Each radiator cover has two front bays, and each bay has a rail above and below its slats: four per cover, 20,000 a year. Lengths count from the rail's middle, depths from its front face.

Legs 18 mm thick stand at 379 mm either way, flush with the rail. Each carries a cam bolt on the rail's centreline and 6 mm dowels 18 mm above and below it, standing out 18 mm, all at depth 9 mm. Seven slats, 58 x 12 mm, stand at 96 mm pitch about the middle, their fronts at depth 5 mm. Each has two dowels 36 mm apart, 6 x 30 mm, half in the slat. The shelf lies on the upper rails, with cam bolts at 240 mm either way and depth 9 mm.

Cams are 15 x 13 mm, for 18 mm board, centred 24 mm from the joint; bolt shanks are 7 mm. Height may reach 65 mm. A person may lean on the shelf with 250 N. Fronts stay unmarked, and buyers apply their own finish.

With four places to fill, one pattern is worth having. Every rail gets the shelf's two cam pockets, and in the lower ones they stay empty. Turned over, the same piece serves above or below the slats.

It is pine, 758 x 58 x 18 mm: moulded, crosscut, pocketed on a router and bored in a jig. All pockets open at the back and are 13.5 mm deep, which leaves 4.5 mm under the front face. The bolt bores are 8 mm wide.

The height has to hold a shelf pocket, reaching 31.5 mm from one edge, and slat dowel holes 15.5 mm deep in the other. At 58 mm, 11 mm of wood remains between those depths.

The end dowel holes are 19 mm deep for 18 mm of dowel. The slat dowels sit 11 mm behind the front, on the slats' own middle.

A 250 N lean at mid-length bends the rail 250 x 758³ / (48 x 10,000 x 292,700) = 0.8 mm.

CAD program (FreeCAD, mm):

```python
"""Rail. One rail serves above and below, so a bay fits either way up; below, the pockets for the shelf stay empty.

The back is at z = 0 and the front face at z = -18; the shelf's edge is at +Y, the slats' at -Y.
"""

import FreeCAD as App
import Part
from FreeCAD import Vector

LENGTH = 1690
BOARD_W = 58  # legs, rails, slats, splice blocks and wall batten
FRAME_T = 18  # legs, rails, sides and wall batten
SLAT_T, SLAT_SET = 12, 5  # the slats stand between the rails, set back from their face
EDGE_R = 1
SLATS, SLAT_PITCH = 7, 96
CAM_D = 15
CAM_POCKET = 13.5
CAM_SET = 24
BOLT_BORE = 8
RAIL_TOP_CAM = 2.5 * SLAT_PITCH  # from the rail's middle, between two slats' dowels
DOWEL_D, DOWEL_L, DOWEL_IN_LEG, DOWEL_ROOM = 6, 30, 12, 1
DOWEL_SPREAD = 36  # at the end of a rail or slat
MID = FRAME_T / 2
RAIL_L = (LENGTH - 3 * BOARD_W) / 2
SLAT_XS = [(i - (SLATS - 1) / 2) * SLAT_PITCH for i in range(SLATS)]
DOWEL_PAIR = (-DOWEL_SPREAD / 2, DOWEL_SPREAD / 2)
DOWEL_HOLE = DOWEL_L - DOWEL_IN_LEG + DOWEL_ROOM
SLAT_HOLE = (DOWEL_L + DOWEL_ROOM) / 2  # as deep in the slat as in the rail


def board(length, width, thickness):
    """Planed stock with its four long edges eased."""
    stock = Part.makeBox(length, width, thickness, Vector(-length / 2, -width / 2, -thickness))
    long_edges = [e for e in stock.Edges if e.BoundBox.XLength > length / 2]
    return stock.makeFillet(EDGE_R, long_edges)


END_CAMS = [(x, 0) for x in (RAIL_L / 2 - CAM_SET, CAM_SET - RAIL_L / 2)]
TOP_CAMS = [(x, BOARD_W / 2 - CAM_SET) for x in (-RAIL_TOP_CAM, RAIL_TOP_CAM)]

holes = [
    Part.makeCylinder(CAM_D / 2, CAM_POCKET, Vector(x, y, 0), Vector(0, 0, -1))
    for x, y in END_CAMS + TOP_CAMS
]

# bolt bores and dowel holes in the two ends
for side in (1, -1):
    end = side * RAIL_L / 2
    inward = Vector(-side, 0, 0)
    holes.append(Part.makeCylinder(BOLT_BORE / 2, CAM_SET, Vector(end, 0, -MID), inward))
    for y in DOWEL_PAIR:
        holes.append(Part.makeCylinder(DOWEL_D / 2, DOWEL_HOLE, Vector(end, y, -MID), inward))

# bolt bores in the top edge
for x in (-RAIL_TOP_CAM, RAIL_TOP_CAM):
    holes.append(Part.makeCylinder(BOLT_BORE / 2, CAM_SET, Vector(x, BOARD_W / 2, -MID), Vector(0, -1, 0)))

# slat dowels in the bottom edge
slat_z = SLAT_SET + SLAT_T / 2 - FRAME_T
for x in SLAT_XS:
    for dx in DOWEL_PAIR:
        holes.append(
            Part.makeCylinder(DOWEL_D / 2, SLAT_HOLE, Vector(x + dx, -BOARD_W / 2, slat_z), Vector(0, 1, 0))
        )

rail = board(RAIL_L, BOARD_W, FRAME_T).cut(holes)

result = rail
Part.show(result)
```
